Along the bottom edge of a clamp blade's inner face, a raised strip bites into the bale so that it can't slip down. From the corner where the 1,020 mm long blade meets its root plate, at 88.5 degrees, two 7 mm holes to be covered lie 640 and 820 mm along and 10 mm above the blade's lower edge; a gusset fills the corner from 20 mm up, and the corner itself holds a weld, 11 mm wide on the root plate. Gripping stretches this face of the blade, with up to 400 MPa at the root, for 100,000 grips; the blade must still slide in beside a bale, and 400 strips are needed a year.

The strip shares the blade's stretch, so its root end is the danger: a square end on a face in tension starts a crack. I carry it right to the root plate and weld it through. There the foot sweeps out from 25 to 40 mm on a 50 mm radius, past the gusset. Even so, this weld needs a thicker blade behind it. With its toes ground it bears about 80 MPa for two million grips, so 80 × 20^(1/3) = 217 MPa for 100,000; at 400 MPa it lasts only some 16,000. That is on a blade 20 mm thick, so I ask the blade's designer for 32 mm at the root, and no strip should be made until the blade has it. With the strip's 40 × 20 mm foot counted in, on a root 425 mm high, the section modulus at the foot's edge then grows from 22,100 to 41,600 mm³, and this weld sees 400 × 22,100 / 41,600 = 213 MPa.

The blade needs its 32 mm for the first 300 mm, and can slope back to 20 by 400 mm along. There it is 320 mm high and the strip 25 mm deep, which makes the section modulus at the strip's edge 14,200 mm³. A bale that presses evenly leaves 400 × 22,100/14,200 × (620/1,020)² = 230 MPa on that edge. No weld crosses it there, and a clean cut edge bears about 125 MPa for two million grips, so 125 × 20^(1/3) = 339 MPa for 100,000. The extra goes on the outer face, so the strip's place stays and the blade's thin end still leads in beside a bale. The lug behind the root plate keeps its 20 mm, for the cylinder rod's nut. Each blade grows about 15 kg heavier.

A root this stiff lets the blade spring only about half as far. With today's 1.5 degrees of toe-in, each tip would stay some 13 mm in under the grip and press harder than the heel, which could use up this weld's last 4 MPa. So I ask the blade's designer to halve the toe-in as well. `TOE_IN` below must then follow, which moves the strip's root end by half a millimetre.

The butt end is bevelled 8 mm from above and below, leaving a 4 mm land for a full weld. A 6 mm clip at the inner corner clears the blade's own weld only along the blade. On the root plate that weld is 11 mm wide, so it must be ground flush there, 20 mm up, before the strip goes on. The end starts 1 mm along the blade, because the root plate leans that much nearer at 40 mm out.

The strip is 20 mm high, up to the gusset, and covers both holes. It ends 985 mm along with a 45 degree lead, so it slides past the bale.

It is laser cut from 450 HB wear steel, and the bevels are ground.

The part in CadQuery (millimetres):

```python
"""Lower rib. y = 0 is the corner with the root plate, and the rib runs toward -y; z = 0 is its mid-height, 10 mm above the blade's lower edge."""

from math import radians, tan
import cadquery as cq

TOE_IN = 1.5  # degrees: each tip stands 27 mm in, and the grip springs blades of 20 mm parallel; to follow the blade's toe-in when that is halved for the thicker root
TOE = tan(radians(TOE_IN))
LOW_RIB_W, RIB_FOOT, RIB_FOOT_R = 25, 40, 50  # the lower rib's foot sweeps out past the gusset, since the corner is welded and not bent
LOW_RIB = dict(w=LOW_RIB_W, h=20, start=RIB_FOOT * TOE, end=985)  # it butts on the root plate, where the blade must be made 32 thick for this weld's sake
RIB_NOSE = 2  # the foot's outer edge runs straight this far from the butt, then sweeps in
RIB_BEVEL = 8  # from above and below at 45 degrees: the lower rib is welded right through to the root plate, its root gouged, and the toes and the foot's edge are ground
RIB_CLIP = 6  # the lower rib's corner clears the root plate's weld along the blade; on the root plate that weld is ground flush


def rib_blank(w, h, start, end):  # cut from plate, with a 45 degree lead; x = 0 lies on the blade
    foot = [(0, -start - RIB_CLIP), (-RIB_CLIP, -start), (-RIB_FOOT, -start), (-RIB_FOOT, -start - RIB_NOSE), (-w, w - RIB_FOOT - start - RIB_NOSE)]
    return (
        cq.Workplane("XY")
        .polyline([*foot, (-w, w - end), (0, -end)])
        .close()
        .extrude(h / 2, both=True)
        .edges("|Z")
        .edges(cq.selectors.NearestToPointSelector((*foot[-1], 0)))
        .fillet(RIB_FOOT_R)
    )


end, top = -LOW_RIB["start"], LOW_RIB["h"] / 2
bevel = (
    cq.Workplane("YZ")
    .polyline([(end, top), (end - RIB_BEVEL, top), (end, top - RIB_BEVEL)])
    .close()
    .extrude(-RIB_FOOT)
)
rib = rib_blank(**LOW_RIB).cut(bevel).cut(bevel.mirror("XY"))

result = rib
```
